A round service opening at the root of a robot's forearm needs a lid. The opening lies in a curved hollow of the casting, and the lid should carry that surface on. Datum: centre of the flat seat, Z outward.
- Seat at Z 0 in a round well, Ø72; the opening inside it is Ø63. Two lugs of the seat, 9 mm wide with round ends, reach into the opening as far as X ±24 and take the screws.
- Foam seal Ø71, 4 mm wide and widened to cover both lugs, which must be squeezed from 3 to 2 mm.
- Two M3×10 screws at X ±28.5, Y 0, on steel sleeves Ø4.5 × 5 that stand on the seat.
- Surrounding surface: flat at Z 7 where Y is over 22. Toward −Y it rises as an ellipse centred at Y 22, Z 172, with half axes of 80 and 165. That is its line at X 0; to each side it falls away by 0.02 mm per mm, the draft of the casting. The lid must not stand proud of it.
- Hosed down, and knocked by hand; no mark on the visible face.
- 500 a year.

The lid has to press evenly on a flat seal while its top follows a steep curve. I make it a cup: the top copies the surface's line at X 0, 0.8 mm below it, and a skirt carries a flat rim down to the foam. Its height grows from about 4 mm at the front to over 50 at the back, and the skirt stiffens it all round.

Both faces of the top fall by 0.02 mm per mm to each side, as the casting does. At X ±35 the casting is 0.7 mm lower than at X 0, so a top without that fall would lie only about 0.1 mm below it there; a casting strays by more than that, and the lid could stand proud. With the fall, the 0.8 mm holds right across.

PC-ABS with a 2.5 mm wall moulds well and takes knocks. The skirt is Ø71 at the rim, which leaves 0.5 mm to the well, and narrows by 0.6° a side so that it draws.

At each screw a 3 mm floor sits on top of the 2 mm of squeezed foam, which makes up the sleeve's 5 mm. The sleeve takes the clamping load. The holes are Ø4.46 for a light press. The gate is inside, on a Ø3 stub 19 mm from the centre, so it marks neither the face nor the sealing rim.

The part in build123d (millimetres):

```python
"""Root cap. A cup: its top follows the scoop, and its skirt stiffens it and carries a flat rim down to the seal.
Drawn in the forearm's frame: the centre of the seat is at X 0, Y 3, Z 156."""

import math
from build123d import *

COVER_FLOOR = 3
LIMITERS, LIMITER_PRESS = {2.5: (2.7, 3.8), 3: (3.2, 4.5)}, 0.04  # steel sleeves take the load of each screw through plastic
CAP_FOAM_FITTED = 2
DRAFT = 1
SAND_DRAFT = 0.02  # slope from the casting's parting, at X 0
THREADS = {2: (0.4, 3.8, 1.5, 2.4, 1.6), 2.5: (0.45, 4.5, 2, 2.9, 2.05), 3: (0.5, 5.5, 2.5, 3.4, 2.5), 4: (0.7, 7, 3, 4.5, 3.3),
           5: (0.8, 8.5, 4, 5.5, 4.2), 6: (1, 10, 5, 6.6, 5)}
SCOOP = (163, 55, 80, 165)  # floor, side, and the two half axes of its sweep
ROOT_CAP = 71
ROOT_CENTRE = 3
ROOT_WALL = 2.5
ROOT_SUNK = 0.8
ROOT_SCREW, ROOT_SCREWS = (3, 10), 57  # size and distance
ROOT_SEAT = 156
ROOT_LUG = 9
ROOT_RIM = ROOT_SEAT + CAP_FOAM_FITTED
ROOT_GATE, ROOT_GATE_AT = 3, (0, 22)  # the stub of the sprue stands inside the cap, clear of the seal


def rod(diameter, z0, z1, x=0, y=0):
    return Solid.make_cylinder(diameter / 2, z1 - z0, Plane((x, y, z0)))


def tongue(width, inner, outer, angle):
    """A strip along a radius, round at its inner end."""
    return Rot(0, 0, angle) * Face(Wire([Edge.make_three_point_arc((inner, width / 2), (inner - width / 2, 0), (inner, -width / 2)),
                                          *Wire.make_polygon([(inner, -width / 2), (outer, -width / 2), (outer, width / 2), (inner, width / 2)], close=False).edges()]))


def scoop(depth):
    """All that lies over the root cap's face in the forearm's scoop, let in by a depth that grows to each side with the casting's draft."""
    floor, side, sweep, rise = SCOOP
    sections = []
    for x in (-60, 0, 60):
        deep = depth + ROOT_SUNK + SAND_DRAFT * abs(x)
        curve = [(x, sweep - side - (sweep + deep) * math.sin(t), floor + rise - (rise + deep) * math.cos(t)) for t in (math.radians(6 * k) for k in range(13))]
        bend = Edge.make_spline([(x, 60, floor - deep), (x, 45, floor - deep), (x, 35, floor - deep), *curve])
        corners = [curve[-1], (x, curve[-1][1], floor + rise), (x, 60, floor + rise), (x, 60, floor - deep)]
        sections.append(Wire([bend, *Wire.make_polygon(corners, close=False).edges()]))
    return Solid.make_loft(sections, ruled=True)


def root_screws_at():
    return [(side * ROOT_SCREWS / 2, ROOT_CENTRE) for side in (1, -1)]


def drafted(width, inner, outer, angle, z0, z1, draft=DRAFT):
    """A tongue that widens toward +Z."""
    more = 2 * (z1 - z0) * math.tan(math.radians(draft))
    return Solid.make_loft([Pos(0, 0, z0) * tongue(width, inner, outer, angle).outer_wire(), Pos(0, 0, z1) * tongue(width + more, inner, outer, angle).outer_wire()], ruled=True)


def cone(diameter, z0, z1, x, y, draft=DRAFT):
    return Solid.make_cone(diameter / 2, diameter / 2 + (z1 - z0) * math.tan(math.radians(draft)), z1 - z0, Plane((x, y, z0)))


def root_cap_holes():
    thread, floor = ROOT_SCREW[0], ROOT_RIM + COVER_FLOOR
    return [cone(THREADS[thread][1] + 0.5, floor, floor + 14, x, y) + rod(LIMITERS[thread][1] - LIMITER_PRESS, ROOT_RIM, floor, x, y) for x, y in root_screws_at()]


def root_cap_outside():
    return (cone(ROOT_CAP, ROOT_RIM, ROOT_RIM + 70, 0, ROOT_CENTRE, -0.6) - scoop(0)).solid()


def root_cap_inside():
    bosses = [Pos(0, ROOT_CENTRE) * drafted(ROOT_LUG, ROOT_SCREWS / 2, ROOT_CAP / 2, angle, ROOT_RIM, ROOT_RIM + 20) for angle in (0, 180)]
    stub = cone(ROOT_GATE, ROOT_RIM, ROOT_RIM + 20, *ROOT_GATE_AT)
    return (cone(ROOT_CAP - 2 * ROOT_WALL, ROOT_RIM, ROOT_RIM + 70, 0, ROOT_CENTRE, -0.6) - scoop(ROOT_WALL) - bosses - stub).solid()


with BuildPart() as cap:
    add(root_cap_outside())
    add([root_cap_inside(), *root_cap_holes()], mode=Mode.SUBTRACT)

result = cap.part
```
